This panel closes the rear of a display's cover and lets the warm air out. Measure from the middle of the cover's rear lower edge, y up the panel.

Requirements:
- It fits inside the cover: side faces at x = ±207.2 at y = 0, leaning in 3 degrees; underside of the top at y = 276.8; inside corners of 3 mm radius.
- The base's rear wall stands 2 to 3 mm in front of it and reaches up to y = 54. Connectors and knobs on that wall reach y = 31 and must stay free, with room for fingers.
- 5.5 litres of air a second leave through it, at no more than 1 m/s.
- A 12 mm finger must not pass.
- An earth lead from inside ends on it, on an M4 stud near the top.
- It stays with the cover when that is lifted off. 3,000 a year.

A flat blank is enough, since the cover's sides and top stiffen its edges once it is welded in. It is 1.9 mm aluminium 5052-H32, the cover's own kind of metal for the weld, laser cut with 0.05 mm of gap at the sides and top. Its upper corners have the cover's 3 mm radius.

The lower edge is at y = 48. That overlaps the base's wall by about 6 mm, so only the 2 to 3 mm gap between the two is left, and stays 17 mm above the highest connector.

The air leaves by 54 upright slots of 44 x 4 mm in two rows. Together they open 9,300 mm², so 5.5 litres a second pass at 0.6 m/s. A width of 4 mm stops a finger, and the 8 mm webs between slots keep the sheet firm. A 4 mm hole at x = 75, y = 264 takes the pressed earth stud, above the slots.

The part in CadQuery (millimetres):

```python
"""Back."""

from math import cos, hypot, radians, tan
import cadquery as cq

case_w = 419
face_h = 277
cover_top_d = 311
cover_low_d = 345
lean = 3
cover_t, cover_r, alu_t = 2.28, 3, 1.9
back_v, vent_size, vent_pitch, vent_count, vent_v = 48, (44, 4), (12, 54), (27, 2), 205  # air outlet
cover_earth = (75, 264)


def half(v, inside=0):
    """Half the case's width at v, that far inside the cover's skin."""
    return case_w / 2 - abs(v) * tan(radians(lean)) - inside / cos(radians(lean))


def across(*side):
    """The face that runs from these corners on the right to their mirror images on the left."""
    mirrored = [(-x, y) for x, y in side]
    return [mirrored[0], *side, *mirrored[:0:-1]]


rise = face_h / hypot(face_h, cover_low_d - cover_top_d)
side = [(half(v, cover_t + 0.05), v / rise) for v in (back_v, face_h - cover_t - 0.05)]

vents = (
    cq.Workplane("XY")
    .center(0, vent_v)
    .rarray(*vent_pitch, *vent_count)
    .slot2D(*vent_size, angle=90)
    .extrude(alu_t)
)
earth = cq.Workplane("XY").center(*cover_earth).circle(2).extrude(alu_t)

back = (
    cq.Workplane("XY")
    .polyline(across(*side))
    .close()
    .extrude(alu_t)
    .edges("|Z")
    .edges(">Y")
    .fillet(cover_r)
    .cut(vents)
    .cut(earth)
)

result = back
```
